- Swinging front of a three-pole fuse switch. It carries three 0.95 kg fuses, and a gloved hand pulls it with up to 400 N at the end away from the hinge.
- Datum: centre of the switch's back, y away from the hinge, z forward. Poles at x 0, ±82.
- Two steel hinge arms: flange faces at z 117, 4.8 mm tapping screws at x ±104, y -75 and -62.
- Six steel fuse holders: roofs 32 wide, undersides at z 127.8, backs at y 25 and -42.5; they slide in toward the hinge.
- Three latches turn on 3 mm pins at y -6.5, z 126.
- Window: 210 x 144 x 2, centred at y 1.
- On the front near y 90: a slide-in card tag, 33 x 11 x 0.5, at x -86.5, and a glued label, 29 x 11 x 0.3, at x 87.5.
- Base: walls end at z 95; posts at z 93, x ±38.5 to 45, y 54 to 64, take the shut cover.
- Empty, it must click shut under ledges at x ±24, y 60 to 68, undersides z 108.5.
- Barriers must part the poles.
- Room: 280 wide, up to z 170.
- 20,000 a year.

It must insulate, resist flame and take the hand's pull, so it is injection-moulded in PA6-GF30 V0 with 3 mm walls and 2° of draft on the sides.

The handle is a bar 15 x 12 mm across a finger slot 164 mm wide. With fixed ends, 400 N gives 8.2 Nm and about 35 MPa. The bar is hollow behind, with ribs, to keep its walls even.

The front lies at z 137 over the window and rises to 151 at the handle. Each holder slides between pads and ledges up to a cross bar. Openings above the ledges, pin seats and detents let the mould form these undercuts without lifters.

Two barriers hang between the poles, and their feet stand on the base's posts. The rim then sits at z 98, 3 mm above the walls, too little for a finger. Two sprung tongues click under the ledges. Ribs lead the load from the arm screws into the side walls.

CAD program (CadQuery, mm):

```python
"""Cover."""

import math
import cadquery as cq

DRAFT = 0.5
PITCH = 82
POLES = (-PITCH, 0, PITCH)
SIDES = (-1, 1)
HALF_W, HALF_L, DECK = 127, 135, 95
REST_Y, REST_Z = (54, 64), DECK - 2  # the shut cover stands on two posts here
ARM_X, ARM_T, ARM_TOP = 119, 4, 117
ARM_FLANGE_X, ARM_FLANGE_Y = 97, (-94.5, -54.5)  # lies open between stops rather than in a shut pocket of the cover
ARM_SCREW_X = 104
ARM_SCREW_Y = (-75, -62)
PILOT_D = 4.2
ARM_RIB_X, ARM_RIB_Y, ARM_RIB_T = (110.5, 113), (ARM_FLANGE_Y[0] + 0.5, -86, *ARM_SCREW_Y), 2.5
ARM_SCREWS = [(side * ARM_SCREW_X, y) for side in SIDES for y in ARM_SCREW_Y]
BLADE_Z = 57
LUG_Z = BLADE_Z + 60
LUG_H = 10
FIN_WAY_Z = 43
CHAMBER_W = 45
CHAMBER_Y = (60, 92)
CHAMBER_LEDGE_X, CHAMBER_LEDGE_T = CHAMBER_W / 2 + 1.5, 2.5
CLIP_H = 16
WALL, COVER_DRAFT = 3, 2
RIM, FACE = DECK + 3, 137  # the gap under the shut rim keeps a fingertip out
CREASE_Y, HEEL = 77, (-98, 120)
CREST_Y, HANDLE_Y, HANDLE_Z, HANDLE_H = 129.5, 141, 151, 12
CHIN_Y, CHIN_Z = 121, 119
GRIP_X, GRIP_Y, GRIP_FOOT = 82, (102.5, 126), 113
RAMP = cq.Plane(origin=(0, CREASE_Y, FACE), xDir=(1, 0, 0), normal=(0, FACE - HANDLE_Z, CREST_Y - CREASE_Y))
DIMPLE_X, HANDLE_RIB_X, SPOT = (-41, 29, 74), (-51, 3, 41), (-120, 18.5)
FIN_X = (41.2, 44)
FIN = [(-72, FACE - WALL), (-53, 66), (42, FIN_WAY_Z + 3), (49, FIN_WAY_Z + 3), (REST_Y[0] - 1, REST_Z), (REST_Y[1] - 2, REST_Z),
       (REST_Y[1] - 1, RIM + 2), (GRIP_FOOT - 2, RIM + 2), (GRIP_Y[0] - 1, FACE + 4.5), (CREASE_Y, FACE - 2)]
ARM_NOTCH = [(-92, RIM - 1), (-88, 112), (-56, 112), (-48, RIM - 1)]
GUSSET_X, GUSSET = (9.5, 11.5), [(HEEL[0] + 2, RIM + 8), (HEEL[0] + 2, HEEL[1] - 1), (-CREASE_Y, FACE - 2)]
DETENT_Y, DETENT_W, DETENT_Z = CHAMBER_Y[0] + 4, 7, DECK + CLIP_H - CHAMBER_LEDGE_T - 1.5  # two tongues hold the empty cover shut
DETENT_X = (CHAMBER_W / 2 + 0.2, CHAMBER_LEDGE_X + 0.5, CHAMBER_LEDGE_X + 2.8)  # nose, and both faces at the root
TAG_AT, TAG_SIZE, TAG_T, TAG_SEAT, LIP_L = (-86.5, 13), (33, 11), 0.5, 1.5, 20
LABEL_AT, LABEL_SIZE, LABEL_T = (87.5, 13), (29, 11), 0.3
PANE_W, PANE_L, PANE_T, PANE_Y = 210, 144, 2, 1
SEAT = FACE - PANE_T
CEILING = SEAT - WALL
STRIP_W, SILL_Z, BAND_W, BAND_Z = 20, 127, 21, SEAT - 0.4
PROBE_Y = (-50.5, 53)
PEG_X, PEG_Y = 102, 8.5
HOLDER_Y = {1: 25, -1: -42.5}  # their backs; the upper holder alone locates a link
HOLDERS = [(x, y) for x in POLES for y in HOLDER_Y.values()]
HOLDER_W = 26
HOLDER_T = 1.5
ROOF_W = 32
ROOF_Z = LUG_Z + LUG_H + 0.8
LEDGE_X, LEDGE_Y, LEDGE_Z, LEDGE_T = (HOLDER_W / 2 + 0.2, ROOF_W / 2 + 0.2), (6, 13), ROOF_Z - 0.1, 2.3
CROSS_BAR_Y = (-3.5, -0.1)
CROSS_BAR_Z = 125.5
LATCH_Y = -6.5
LATCH_X = (13.5, 17.5)
PIN_Z = 126
PIN_D = 3
HANGER_X = (STRIP_W / 2 + 0.2, LATCH_X[0] - 0.3)


def span(xs, ys, spots=((0, 0),)):
    """Sketches a rectangle between two x and two y, at each spot."""
    centres = [(x + sum(xs) / 2, y + sum(ys) / 2) for x, y in spots]
    return cq.Workplane().pushPoints(centres).rect(abs(xs[1] - xs[0]), abs(ys[1] - ys[0]))


def pair(xs, ys, spots=((0, 0),)):
    """Sketches a rectangle and its twin across x = 0, at each spot."""
    centres = [(x + side * sum(xs) / 2, y + sum(ys) / 2) for x, y in spots for side in SIDES]
    return cq.Workplane().pushPoints(centres).rect(abs(xs[1] - xs[0]), abs(ys[1] - ys[0]))


def both(half):
    """The points of one side, led by their twins across x = 0."""
    return [(-x, y) for x, y in half[::-1]] + half


def drafted(sketch, start, end, angle=DRAFT, plane=cq.Plane.XY()):
    """Extrudes a sketch from one height over a plane to another, narrowing by the draft."""
    body = sketch.extrude(abs(end - start), taper=angle).val()
    if end < start:
        body = body.mirror("XY")
    return cq.Workplane(obj=body.moved(cq.Location(plane) * cq.Location((0, 0, start))))


def across(points):
    """A (y, z) outline that runs through the whole width."""
    return cq.Workplane("YZ", origin=(-2 * HALF_W, 0, 0)).polyline(points).close().extrude(4 * HALF_W)


def web(points, xs, z, angle=DRAFT):
    """A (y, z) outline that fills xs at height z; it narrows upward by the draft, or downward if that is negative."""
    bottom, top = min(p[1] for p in points) - 1, max(p[1] for p in points) + 1
    low, high = (math.tan(math.radians(angle)) * (level - z) for level in (bottom, top))
    front = (
        cq.Workplane("XZ", origin=(0, 2 * HALF_L, 0))
        .polyline([(xs[0] + low, bottom), (xs[1] - low, bottom), (xs[1] - high, top), (xs[0] + high, top)])
        .close()
        .extrude(4 * HALF_L)
    )
    return across(points).intersect(front)


def cover_side(inset, floor):
    """The cover's outline from the side, so far inside its skin."""
    return [(HEEL[0] - 0.5 + inset, floor), (HEEL[0] + inset, HEEL[1] - 0.5 * inset), (-CREASE_Y + 0.4 * inset, FACE - inset), (CREASE_Y, FACE - inset),
            (CREST_Y, HANDLE_Z - inset), (HANDLE_Y - inset, HANDLE_Z - inset), (HANDLE_Y + 1 - inset, floor)]


def grip_slot():
    """The opening for the fingers, from the front."""
    slot = web([(GRIP_Y[0] - 2.5, HANDLE_Z + 3), (GRIP_FOOT, RIM), (GRIP_Y[1] - 1, RIM), (GRIP_Y[1], HANDLE_Z + 3)], (-GRIP_X, GRIP_X), HANDLE_Z, -DRAFT)
    return slot.edges().filter(lambda e: abs(e.tangentAt(0.5).z) > 0.9).fillet(2.5)


def grip_room():
    """The room for the fingers behind the handle bar."""
    top = HANDLE_Z - HANDLE_H
    return web([(GRIP_FOOT + 3, RIM - 1), (HANDLE_Y + 9, RIM - 1), (HANDLE_Y + 6, top), (GRIP_Y[1] - 4, top)], (-GRIP_X, GRIP_X), top)


def arm_ribs():
    """They lead the hinge arms' moment from the screw bosses into the side walls, and square each arm between four stops."""
    inboard = STRIP_W / 2 + PITCH + 0.5
    thick = (-ARM_RIB_T / 2, ARM_RIB_T / 2)
    ribs = drafted(pair(ARM_RIB_X, (HEEL[0], CREASE_Y)), FACE, ARM_TOP)
    ribs = ribs.union(drafted(pair((inboard, HALF_W), thick, [(0, y) for y in ARM_RIB_Y]), FACE, ARM_TOP))
    ribs = ribs.union(drafted(pair((ARM_SCREW_X - ARM_RIB_T / 2, ARM_SCREW_X + ARM_RIB_T / 2), (HEEL[0], ARM_SCREW_Y[1])), FACE, ARM_TOP))
    for xs, ys, z in (((inboard, ARM_FLANGE_X), ARM_RIB_Y[1::2], ARM_TOP - 3),
                      ((ARM_X + ARM_T / 2 - 0.1, HALF_W), (ARM_RIB_Y[0], ARM_FLANGE_Y[1] - 1), ARM_TOP - 10)):
        ribs = ribs.union(drafted(pair(xs, thick, [(0, y) for y in ys]), FACE, z))
    return ribs.intersect(web(cover_side(1, RIM), (1 - HALF_W, HALF_W - 1), RIM, COVER_DRAFT))


def ledge_windows():
    """The openings through which the holders' ledges and the pins' seats are formed."""
    windows = drafted(span((-LEDGE_X[1] - 0.4, LEDGE_X[1] + 0.4), (LEDGE_Y[0] - 0.4, LEDGE_Y[1] + 0.4), HOLDERS), SEAT, LEDGE_Z, angle=3)
    reach = HANGER_X[1] + 0.6
    seat = web(both([(PIN_D / 2 + 0.15, PIN_Z - PIN_D / 2 - 0.05), (PIN_D / 2 + 0.7, SEAT)]), (-reach, reach), SEAT, -3)
    for x in POLES:
        windows = windows.union(seat.translate((x, LATCH_Y, 0)))
    return windows


def at_detent(body, side):
    """Turns a body to one side and sets it at the detents."""
    return body.rotate((0, 0, 0), (0, 0, 1), 90 * side).translate((0, DETENT_Y, 0))


def detent_window():
    """The opening through which a detent's nose is formed."""
    nose, inner, _ = DETENT_X
    return web([(nose - 1.5, SEAT), (nose, DETENT_Z), (inner + 0.5, DETENT_Z), (inner + 0.8, SEAT)], (-DETENT_W / 2, DETENT_W / 2), SEAT, -3)


def lip_slits():
    """The openings through which the tag's lips are formed."""
    slits = (
        cq.Workplane(RAMP)
        .workplane(offset=TAG_T + 0.1 - TAG_SEAT)
        .pushPoints([(TAG_AT[0], TAG_AT[1] + side * (TAG_SIZE[1] - 0.9) / 2) for side in SIDES])
        .rect(LIP_L + 0.4, 1.9)
    )
    return cq.Workplane().newObject([cq.Solid.extrudeLinear(wire, [], cq.Vector(0, 0, -WALL)) for wire in slits.vals()])


well, room = GRIP_X + WALL, HALF_W - WALL
cover = (
    web(cover_side(0, RIM), (-HALF_W, HALF_W), RIM, COVER_DRAFT)
    .edges()
    .filter(lambda e: e.Center().z > RIM + 1 and (abs(e.Center().x) > 1 or e.Center().y > CREST_Y + 1))
    .fillet(1.5)
)
cavity = (
    web(cover_side(WALL, RIM), (-room, room), RIM, COVER_DRAFT)
    .edges()
    .filter(lambda e: e.Center().z > RIM + 1 and abs(e.Center().x) > 1)
    .fillet(0.8)
)
cover = cover.cut(cavity)

# handle
cover = cover.union(web([(GRIP_FOOT - WALL, RIM), (GRIP_Y[0] - WALL, FACE + 5), (CREST_Y, HANDLE_Z - 1), (HANDLE_Y - 1, HANDLE_Z - 1), (HANDLE_Y - 1, RIM)], (-well, well), RIM, -DRAFT))
cover = cover.union(web([(CHIN_Y - WALL, HANDLE_Z - 4), (CHIN_Y, HANDLE_Z - 4), (CHIN_Y - 0.4, RIM), (CHIN_Y - WALL + 0.4, RIM)], (-room - 1, room + 1), RIM, COVER_DRAFT))
cover = cover.cut(grip_slot()).cut(grip_room())
cover = cover.cut(across([(CHIN_Y, RIM), (HANDLE_Y + 2, RIM), (HANDLE_Y + 2, CHIN_Z)]))
bar_y = (GRIP_Y[1] + HANDLE_Y) / 2
hollow = (  # the bar is hollow behind, with ribs and three rings
    cq.Sketch()
    .rect(2 * GRIP_X - 2, HANDLE_Y - GRIP_Y[1] - 2 * WALL)
    .rect(2 * GRIP_X, 2.4, mode="s")
    .push([(x, 0) for x in HANDLE_RIB_X])
    .rect(2, HANDLE_Y - GRIP_Y[1], mode="s")
    .push([(x, 0) for x in DIMPLE_X])
    .circle(5, mode="s")
    .circle(3)
)
cover = cover.cut(drafted(cq.Workplane(origin=(0, bar_y, 0)).placeSketch(hollow), HANDLE_Z - HANDLE_H, HANDLE_Z - WALL))
cover = cover.cut(drafted(cq.Workplane(origin=(0, bar_y + 1, 0)).slot2D(88, 7), HANDLE_Z, HANDLE_Z - 0.4, 55))
cover = (
    cover.copyWorkplane(cq.Workplane(origin=(0, bar_y + 1, HANDLE_Z)))
    .pushPoints([(x, 0) for x in DIMPLE_X])
    .cskHole(1.5, 4.4, 110, depth=1.4)
)
cover = cover.cut(across(ARM_NOTCH))

# window seat, with a sill at each end for the pane's hooks
cover = cover.union(drafted(cq.Workplane(origin=(0, PANE_Y, 0)).rect(PANE_W + 2 * WALL, PANE_L + 2 * WALL), SEAT, CEILING))
sills = cq.Workplane().pushPoints([(0, PANE_Y + side * (PANE_L + 2) / 2) for side in SIDES]).rect(PANE_W, WALL)
cover = cover.union(drafted(sills, CEILING, SILL_Z))
strips = cq.Workplane().pushPoints([(x, PANE_Y) for x in POLES]).rect(STRIP_W, PANE_L + 0.5)
cover = cover.cut(drafted(strips, SILL_Z, SEAT))
cover = cover.union(drafted(cq.Workplane().pushPoints(ARM_SCREWS).circle(5.5), FACE - WALL, ARM_TOP))
cover = cover.union(arm_ribs())
for pole in POLES:
    for side in SIDES:
        cover = cover.union(web(GUSSET, sorted(pole + side * x for x in GUSSET_X), FACE, -DRAFT))
for side in SIDES:
    cover = cover.cut(at_detent(detent_window(), side))
nose, inner, outer = DETENT_X
detent = [(inner, SEAT), (inner - 0.3, DETENT_Z + 1.5), (nose, DETENT_Z), (nose, DETENT_Z - 0.6), (inner + 0.8, DETENT_Z - 6), (outer - 0.5, DETENT_Z - 6), (outer, SEAT)]
for side in SIDES:  # phase barriers, and the detents that click under the middle arc chamber's ledges
    cover = cover.union(web(FIN, sorted(side * x for x in FIN_X), CEILING, -DRAFT))
    cover = cover.union(at_detent(web(detent, (-DETENT_W / 2, DETENT_W / 2), SEAT, -3), side))
pane = cq.Sketch().rect(PANE_W + 0.8, PANE_L + 0.8).vertices().fillet(2.4)
cover = cover.cut(drafted(cq.Workplane(origin=(0, PANE_Y, 0)).placeSketch(pane), FACE, SEAT))
cover = cover.cut(drafted(cq.Workplane().pushPoints([(side * PEG_X, PEG_Y) for side in SIDES]).rect(3, 7.5), CEILING, SEAT))
cover = cover.cut(drafted(cq.Workplane().pushPoints(ARM_SCREWS).circle(PILOT_D / 2), ARM_TOP, CEILING + 0.7))

# each lug holder slides in between two pads and two ledges, up to a cross bar
cover = cover.union(drafted(pair((HANGER_X[0], LEDGE_X[1] + WALL), (LEDGE_Y[0] - 3.3, LEDGE_Y[1] + 3.3), HOLDERS), CEILING, ROOF_Z + HOLDER_T + 0.1))
cover = cover.union(drafted(pair((LEDGE_X[0], LEDGE_X[1] + WALL), LEDGE_Y, HOLDERS), CEILING, LEDGE_Z - LEDGE_T))
cover = cover.union(drafted(span((-HOLDER_W / 2, HOLDER_W / 2), CROSS_BAR_Y, HOLDERS), SEAT, CROSS_BAR_Z))
# hangers for the latches' pins
cover = cover.union(drafted(pair(HANGER_X, (LATCH_Y - 4.5, LATCH_Y + 7), [(x, 0) for x in POLES]), CEILING, PIN_Z - 3.6))
cover = cover.cut(ledge_windows())
# two sunk bands show through the pane
cover = cover.cut(drafted(cq.Workplane().pushPoints([(0, y) for y in PROBE_Y]).rect(PANE_W, BAND_W), SEAT, BAND_Z, 30))

# label recess, and the tag's pocket with its two lips
label = cq.Sketch().rect(LABEL_SIZE[0] + 1, LABEL_SIZE[1] + 1).vertices().fillet(1.2)
cover = cover.cut(drafted(cq.Workplane(origin=(*LABEL_AT, 0)).placeSketch(label), 0, -LABEL_T, 20, RAMP))
tag_y = (-TAG_SIZE[1] / 2 - 0.7, TAG_SIZE[1] / 2 + 0.7)
cover = cover.cut(drafted(span((-TAG_SIZE[0] / 2 - 0.7, TAG_SIZE[0] / 2 + 0.7), tag_y, [TAG_AT]), 0, -TAG_SEAT, 20, RAMP))
cover = cover.cut(drafted(span((0, TAG_SIZE[0] / 2 + 6), tag_y, [TAG_AT]), 0, -0.7, 20, RAMP))
lips = cq.Workplane().pushPoints([(TAG_AT[0], TAG_AT[1] + side * TAG_SIZE[1] / 2) for side in SIDES]).rect(LIP_L, 2.6)
cover = cover.union(drafted(lips, TAG_T + 0.1 - TAG_SEAT, 0, 20, RAMP))
cover = cover.cut(lip_slits())
cover = cover.cut(drafted(cq.Workplane().pushPoints([SPOT]).circle(3.5), FACE, FACE - 0.3, 60))

result = cover
```
